- Turns the open/closed pointer on the front of an outdoor breaker box, and works the interlock behind it. If either slips, the crew is misled. 1,000 a year.
- Distances from the box's mid-plane; angles anticlockwise from the right, seen from the front, breaker open:
  - glands with 12 mm bores, 87 to 106.2 mm in front and behind
  - pointer, 2 mm thick, 125 to 127 mm in front, at 118°; its hole has two flats 9.1 mm apart, along the pointer
  - driving fork's hub, with an M5 set screw 24.6 mm in front, at -120°
  - interlock fork's hub, with an M5 set screw 117 mm behind, at -90°
  - two switch cams, 52 and 69 mm behind, clamped at any angle
- All hubs have 12 mm bores. The shaft goes in from the front, through the front gland.
- Swing 56°, light torque. IP54 at both glands; rain and frost outside.

The shaft has to pass through a 12 mm gland and then through the hubs inside the box, so it has no collar: it is 11.95 mm all along, 254.8 mm long. Both ends stand in the rain and the torque is light, so I chose 303, a stainless steel that turns easily.

Two clips, just inside the glands, hold it lengthwise with 0.2 mm of play at each. Outside each clip an O-ring of 1.5 mm cord lies in a 9.5 mm groove, squeezed by 17 % in the gland's bore.

A set screw on a plain round can slip. Each fork's screw therefore enters a spot 5.1 mm wide and 3 mm deep. The spots lie 122° and 152° from the pointer's line, which fixes pointer and interlock to each other. The switch cams need no spots, as they are set by hand.

The pointer sits on two flats 8.95 mm apart. They end 0.2 mm below its face, so the screw in the M5 end clamps it.

CAD program (CadQuery, mm):

```python
"""Pointer shaft. Z runs from the box's mid-plane to the front, and X along the pointer."""

import cadquery as cq

SIDES = (-1, 1)
PLAY = 0.05
BOX_WIDE = 194
FACE = BOX_WIDE / 2
SHAFT_D = 12
SHAFT_FLATS = 9
GLAND_CLIP = 9
GLAND_INSIDE = 10
SHAFT_SEAL, SEAL_AT = (9.5, 1.5), 3  # an O-ring
POINTER_Y = 125
POINTER_THICK = 2
POINTER_LEAN = 28
POINTER_WAY = 90 + POINTER_LEAN
BAR_THICK = 4
BAR_GAP = 18.6
BAR_FACE = BAR_GAP / 2 + BAR_THICK
FORK_THICK = 4
FORK_SCREW_AT = 7
FORK_Y = BAR_FACE + 0.3
FORK_SEATS = [(FORK_Y + FORK_THICK, -120), (1 - POINTER_Y, -90)]
FORK_DIMPLE = (5.1, 3)
END_PLAY = 0.2


def stepped(start, *steps, edge=0.5):
    """Half the section of a turned piece: steps are (diameter, to z); both ends are chamfered."""
    points, z = [], start
    for diameter, to in steps:
        points += [(diameter / 2, z), (diameter / 2, to)]
        z = to
    first, last = points[0][0], points[-1][0]
    points = [(first - edge, start), (first, start + edge), *points[1:-1], (last, z - edge), (last - edge, z)]
    return cq.Workplane("XZ").polyline([(0, start), *points, (0, z)]).close()


def groove(diameter, root, at, wide):
    """The steps of a shaft up to and through a groove."""
    return (diameter, at - wide / 2), (root, at + wide / 2)


def clip_groove(at, root=8, shaft=SHAFT_D - PLAY):
    """For a clip DIN 6799."""
    return groove(shaft, root, at, CLIPS[root][1] + 0.1)


def gland_clip_groove(side=1):
    return clip_groove(side * (FACE - GLAND_INSIDE - END_PLAY - CLIPS[GLAND_CLIP][1] / 2), GLAND_CLIP)


def seal_groove(at):
    return groove(SHAFT_D - PLAY, SHAFT_SEAL[0], at, 2)


def flats(across, start, end):
    """What is milled from a shaft to leave two flats."""
    return (
        cq.Workplane("XY", origin=(0, 0, start))
        .pushPoints([(0, side * (across / 2 + 10)) for side in SIDES])
        .rect(60, 20)
        .extrude(end - start)
    )


def fork_dimple(z, way):
    """Where a fork's screw locks into the pointer shaft, so that pointer and interlock cannot slip."""
    return (
        cq.Workplane("YZ", origin=((SHAFT_D - PLAY) / 2, 0, z + FORK_SCREW_AT))
        .circle(FORK_DIMPLE[0] / 2)
        .extrude(-FORK_DIMPLE[1])
        .rotate((0, 0, 0), (0, 0, 1), way - POINTER_WAY)
    )


CLIPS = {6: (12, 0.7), 8: (16, 1), 9: (18.5, 1.1)}


body, seal, nose = SHAFT_D - PLAY, FACE + SEAL_AT, POINTER_Y + POINTER_THICK - END_PLAY
shaft = (
    stepped(-POINTER_Y - 3, *seal_groove(-seal), *gland_clip_groove(-1), *gland_clip_groove(), *seal_groove(seal), (body, nose))
    .revolve(360, (0, 0, 0), (0, 1, 0))
    .cut(flats(SHAFT_FLATS - PLAY, POINTER_Y, nose))
    .faces(">Z")
    .workplane(origin=(0, 0, nose))
    .hole(5, 14)
)
for z, way in FORK_SEATS:
    shaft = shaft.cut(fork_dimple(z, way))

result = shaft
```
